- Holds an angle sensor and two limit switches behind a turning shaft.
- Datum: the base plate's top, below the shaft's axis. The axis is 112 mm up.
- Sensor: 22 mm pilot, two M3 screws 38 mm apart on a level line. It's fitted from outside, facing an 11 mm magnet on the axis, and bears 1.5 mm of offset.
- Switches: on the gearbox side, with M2 screws 20.1 mm to each side at 84.5 up, and 12.9 mm to each side at 78.4 up. A cam on the shaft works them, and sweeps 21 mm round the axis, 1.5 mm off their mounting face.
- Base plate: two M6 threads, 48 mm apart, 22 mm outward from the switches' mounting face.
- A 5 mm cable comes up on the gearbox side, and its sensor leads must reach the outside.
- A cover leaves 158 mm of height. Half the drives are mirrored.
- 360 a year.

With every hole symmetrical about the shaft, one bracket serves both hands of drive. It is laser-cut from 3 mm S235 and folded once, into an upright 72 x 134 mm and a foot 32 mm long. The foot points outward, where its M6 screws can be reached from above.

A 22.3 mm hole locates the sensor's pilot and lets the magnet reach in from behind. The sensor's M3 and the switches' M2 threads are tapped in the 3 mm sheet, so no loose nuts sit near the moving parts. Drilling follows the fold.

The foot's 7 mm holes let the bracket shift 0.5 mm round its screws, to centre the sensor on its magnet from side to side. That is well inside the 1.5 mm it bears. Its height can't be set, and rests on the pilot hole's height above the base plate.

Lower down, a 12 mm hole takes a grommet for the leads, and two slots hold a cable tie, so a pull on the cable doesn't reach the plugs. Zinc plating protects it.

The model, in build123d:

```python
"""Sensor bracket."""

from build123d import *

BOTH = (1, -1)
ON_FLOOR = (Align.CENTER, Align.CENTER, Align.MIN)
SHAFT_H = 112
BRACKET_T = 3
BRACKET_W = 72
BRACKET_H = 134
BRACKET_FOOT = 32
BRACKET_SCREWS, BRACKET_HOLE = [(22, y) for y in (-24, 24)], 7
GROMMET_Z, GROMMET_HOLE, TIE_Z, TIE_SLOT, TIE_SPAN = 72, 12, 38, (3.5, 7), 11
SENSOR_PILOT = 22
PILOT_PLAY = 0.3
SENSOR_EARS = 38
SWITCH_ANGLE, SWITCH_AT, SWITCH_T, SWITCH_HOLES, ROLLER_OFFSET = 40, 34, 6.4, 9.5, 7


def point(place, x=0, y=0, z=0):
    return (place * Pos(x, y, z)).position


def switch(side):
    """A limit switch on its bracket, between its screws, with y toward the cam and x toward its roller."""
    return (Pos(-SWITCH_T / 2, 0, SHAFT_H) * Plane.YZ.location * Rot(0, 0 if side > 0 else 180, 0)
            * Rot(0, 0, SWITCH_ANGLE) * Pos(-ROLLER_OFFSET, -SWITCH_AT))


SWITCH_SCREWS = [point(switch(side), end * SWITCH_HOLES / 2) for side in BOTH for end in BOTH]
BRACKET_TAPS = [(3, side * SENSOR_EARS / 2, SHAFT_H) for side in BOTH] + [(2, p.Y, p.Z) for p in SWITCH_SCREWS]  # thread, y, z


def flange(root, out, up, width, height, t, closed=True):
    """A square bend of inner radius t with its wall. root: the middle of the bend's start, on the outer face.
    A closed wall runs on past the bend's ends, to leave a gap of 0.3 at a box's corners."""
    with BuildPart() as part:
        section = Plane(root, x_dir=out, z_dir=Vector(out).cross(Vector(up)))
        with BuildSketch(section):
            with Locations((0, 2 * t)):
                Circle(2 * t)
                Circle(t, mode=Mode.SUBTRACT)
            Rectangle(2 * t, 2 * t, align=Align.MIN, mode=Mode.INTERSECT)
        extrude(amount=width / 2, both=True)
        with BuildSketch(section):
            with Locations((t, 2 * t)):
                Rectangle(t, height - 2 * t, align=Align.MIN)
        extrude(amount=wall_width(width, t, closed) / 2, both=True)
    return part.part


def wall_width(width, t, closed=True):
    return width + 2 * (t - 0.2) * closed


def bracket_openings():
    """In the upright, with y up from the foot."""
    with BuildSketch() as openings:
        with Locations((0, SHAFT_H)):
            Circle((SENSOR_PILOT + PILOT_PLAY) / 2)
        with Locations((0, GROMMET_Z)):
            Circle(GROMMET_HOLE / 2)
        with Locations(*[(side * TIE_SPAN / 2, TIE_Z) for side in BOTH]):
            RectangleRounded(*TIE_SLOT, 1.5)
    return openings.sketch


def angle_bracket(width, height, foot, t, screws):
    """The upright's face on the gearbox side lies at x = 0, and the foot points outward, to +x."""
    bend = 2 * t
    with BuildPart() as part:
        with Locations(((foot + bend) / 2, 0)):
            Box(foot - bend, width, t, align=ON_FLOOR)
        add(flange((bend, 0, 0), (-1, 0, 0), (0, 0, 1), width, height, t, closed=False))
        fillet(part.edges().filter_by(Axis.X).group_by(Axis.Z)[-1] + part.edges().filter_by(Axis.Z).group_by(Axis.X)[-1], t)
        with Locations(*screws):
            Cylinder(BRACKET_HOLE / 2, t, align=ON_FLOOR, mode=Mode.SUBTRACT)
    return part.part


with BuildPart() as part:
    add(angle_bracket(BRACKET_W, BRACKET_H, BRACKET_FOOT, BRACKET_T, BRACKET_SCREWS))
    extrude(Plane.YZ * bracket_openings(), BRACKET_T, mode=Mode.SUBTRACT)
    with BuildSketch(Plane.YZ):
        for d, y, z in BRACKET_TAPS:
            with Locations((y, z)):
                Circle(d / 2)
    extrude(amount=BRACKET_T, mode=Mode.SUBTRACT)

result = part.part
```
